The front bay of a battery-driven tracked carrier holds about 15 kg of electrical units, which must stand clear of water on the belly. Design what carries them. The datum is the bay's centre, x across and y rearward, in mm.

- Support: two 12 mm keels at x = -115 and 95, with M6 threads in their top edges at y = -187.5 and 162.5.
- Room: 885 between the beams, 552 between the battery plugs.
- Way in, from above: 470 between two rails at x = ±235, and 874 from the front beam to the hose sleeves that stand out of the rear one.
- Control box: M8 threads at x = ±145, y = -367.5 and -297.5.
- Inverter: M8 at x = 60 and 200, y = 227.5 and 367.5. Its plug reaches out to x = 235.
- Fuse at x = -155 and contactor at x = -45: M6 at y = 347.5 and 387.5. Converter: M6 at x = -140, y = 222.5 and 262.5.
- A cooling fan, 288 across its rim, hangs over x = 0, y = -12.5 and draws air from below as well.
- 100 a year.

All the units have threads in their undersides, so a flat plate with plain holes is enough. They can be bolted on from below at the bench, and the whole set is then lowered in and held by four M6 screws into the keels.

I use 5 mm S235, laser-cut and painted. It measures 460 × 855 mm, which leaves 15 mm to the beam at each end and 46 mm to the battery plugs on each side. The way in is tighter: 5 mm to each rail and 4 mm to the sleeves. The inverter's plug would brush its rail, so the set is held 2 to 3 mm toward -x as it passes the rails.

The fan would be starved by a closed plate, so there is a 380 × 320 mm window centred under it. That leaves 46 mm open beside the fan's rim and 16 mm before and behind it. The strips beside the window are still 40 mm wide and tie the front of the plate to the rear. The keel screws sit just outside the window, 15 mm from its edge, where the plate is full width.

The model, in CadQuery:

```python
"""Floor. Carries the electrics on the inner keels, clear of the wet; the cooler's fan draws through its window."""

import cadquery as cq

SIDES = (-1, 1)  # left, right
CROSS = 160
CROSS_Y = [310 + 1045 * k for k in range(3)]
BAY_L = CROSS_Y[1] - CROSS_Y[0] - CROSS
FRONT_BAY_Y = (CROSS_Y[0] + CROSS_Y[1]) / 2
KEEL_X = (-115, 95)
FLOOR_W, FLOOR_L, FLOOR_T, FLOOR_WINDOW, FLOOR_SCREW_Y = 460, BAY_L - 30, 5, (380, 320), (645, 995)
BOX = dict(foot=(25, 8, 320), feet=35)
BOX_AT = (0, 500)
INVERTER_AT, INVERTER_BOLTS = (130, 1130), [(x, y) for x in (-70, 70) for y in (-70, 70)]
COOLER_Y = 820
FUSE_AT, CONTACTOR_AT, CONVERTER_AT = (-155, 1200), (-45, 1200), (-140, 1075)
SWITCH_BOLTS = [(0, -20), (0, 20)]
CLEAR = {3: 3.2, 5: 5.5, 6: 6.6, 8: 9, 10: 11, 12: 13.5, 14: 15.5, 24: 25}


def shifted(spots, dx, dy):
    return [(x + dx, y + dy) for x, y in spots]


def foot_bolts(v):
    return [(s * v["feet"], t * (v["foot"][2] / 2 - 15)) for s in SIDES for t in SIDES]


FLOOR_BOLTS = {8: shifted([(y, x) for x, y in foot_bolts(BOX)], *BOX_AT) + shifted(INVERTER_BOLTS, *INVERTER_AT),
               6: [p for at in (FUSE_AT, CONTACTOR_AT, CONVERTER_AT) for p in shifted(SWITCH_BOLTS, *at)]}
FLOOR_SCREWS = [(x, y) for x in KEEL_X for y in FLOOR_SCREW_Y]

floor = cq.Workplane("XY").rect(FLOOR_W, FLOOR_L).extrude(-FLOOR_T).edges("|Z").fillet(10)
window = (
    cq.Workplane("XY")
    .center(0, COOLER_Y - FRONT_BAY_Y)
    .rect(*FLOOR_WINDOW)
    .extrude(-FLOOR_T)
    .edges("|Z")
    .fillet(20)
)
floor = floor.cut(window)
for m, spots in (*FLOOR_BOLTS.items(), (6, FLOOR_SCREWS)):
    holes = (
        cq.Workplane("XY")
        .pushPoints(shifted(spots, 0, -FRONT_BAY_Y))
        .circle(CLEAR[m] / 2)
        .extrude(-FLOOR_T)
    )
    floor = floor.cut(holes)

result = floor
```
